- Cushions the wearer's shin inside a rigid cuff on a leg frame.
- The cuff's inner face: a flat 48 mm wide, then a quarter turn of 38 mm radius at each side, then straight ends. It is 32 mm wide along the leg, and widens to 44 at the straight ends.
- Strap slots begin 10 mm beyond the end of each curve and must stay free.
- Two M4 countersunk screws, heads 9 mm across, sit in the flat, 9 mm each side of the middle. They must be reachable with the pad in place.
- Load: about 45 N forward or backward while walking. The flat lies at the outer side of the shin, so one curve and its straight end take this load.
- Sweat, rain, −30 to +50 °C.
- Yearly need: 200.

The 45 N presses on the pad in one curve and its straight end. Square to the load, that pad measures 32 mm of curve and 7 mm of straight, by 32 mm along the leg: 45 N over 39 × 32 mm is 36 kPa on average. Soft closed-cell foam bears that, and it does not soak up sweat or rain. A thickness of 6 mm cushions the shin without setting the frame far off the leg.

The pad is a plain strip, die-cut flat and bent into the cuff as it is glued in, so it needs no mould. It is 32 mm wide throughout, like the cuff's flat. It follows both curves and runs 7 mm on along the straight ends, which leaves 3 mm to the strap slots. Two 10 mm holes let the screw heads through, so the cuff can be taken off without tearing the pad.

The part in CadQuery (millimetres):

```python
"""Shin cuff pad."""

import cadquery as cq

HOUSING_BACK = 15
BACK_COVER_T = 1
LINK_BACK = HOUSING_BACK + BACK_COVER_T
CUFF_SCREW_X = 9
SHIN_SHAPE = [(16.5, -104, 2), (24.5, -126, 25), (27, -170, 1), (18, -170, 3.5), (18, -203, 3.5), (26.5, -203, 1), (24, -251, 80), (16.5, -288, 2)]
SHIN_CUFF = (24, 40, 135, 30)
CUFF_T = 4
CUFF_PAD_T = 6
PAD_HOLE = 10
CUFF_ROOT = 9  # the wall swells toward the leg, from CUFF_T at the slots to this at the housing

CUFF_BACK = -LINK_BACK - CUFF_ROOT
CUFF_MID = CUFF_BACK + CUFF_T / 2


def notch(shape):
    """Half width and length of a housing's notch."""
    return shape[3][0], shape[3][1] - shape[4][1]


cuff = SHIN_CUFF
shape = SHIN_SHAPE

flat, radius = cuff[:2]
middle = radius - (CUFF_T + CUFF_PAD_T) / 2
outer = middle + CUFF_PAD_T / 2
inner = middle - CUFF_PAD_T / 2
bend_y = CUFF_MID - radius  # centre of both bends
end_y = bend_y - CUFF_PAD_T - 1

pad = (
    cq.Workplane("XY")
    .moveTo(-flat - outer, end_y)
    .lineTo(-flat - outer, bend_y)
    .tangentArcPoint((-flat, bend_y + outer), relative=False)
    .lineTo(flat, bend_y + outer)
    .tangentArcPoint((flat + outer, bend_y), relative=False)
    .lineTo(flat + outer, end_y)
    .lineTo(flat + inner, end_y)
    .lineTo(flat + inner, bend_y)
    .tangentArcPoint((flat, bend_y + inner), relative=False)
    .lineTo(-flat, bend_y + inner)
    .tangentArcPoint((-flat - inner, bend_y), relative=False)
    .lineTo(-flat - inner, end_y)
    .close()
    .extrude(notch(shape)[1] / 2 - 0.5, both=True)
)

screw_holes = (
    cq.Workplane("XZ", origin=(0, CUFF_BACK, 0))
    .pushPoints([(k * CUFF_SCREW_X, 0) for k in (1, -1)])
    .circle(PAD_HOLE / 2)
    .extrude(CUFF_PAD_T)
)

result = pad.cut(screw_holes)
```
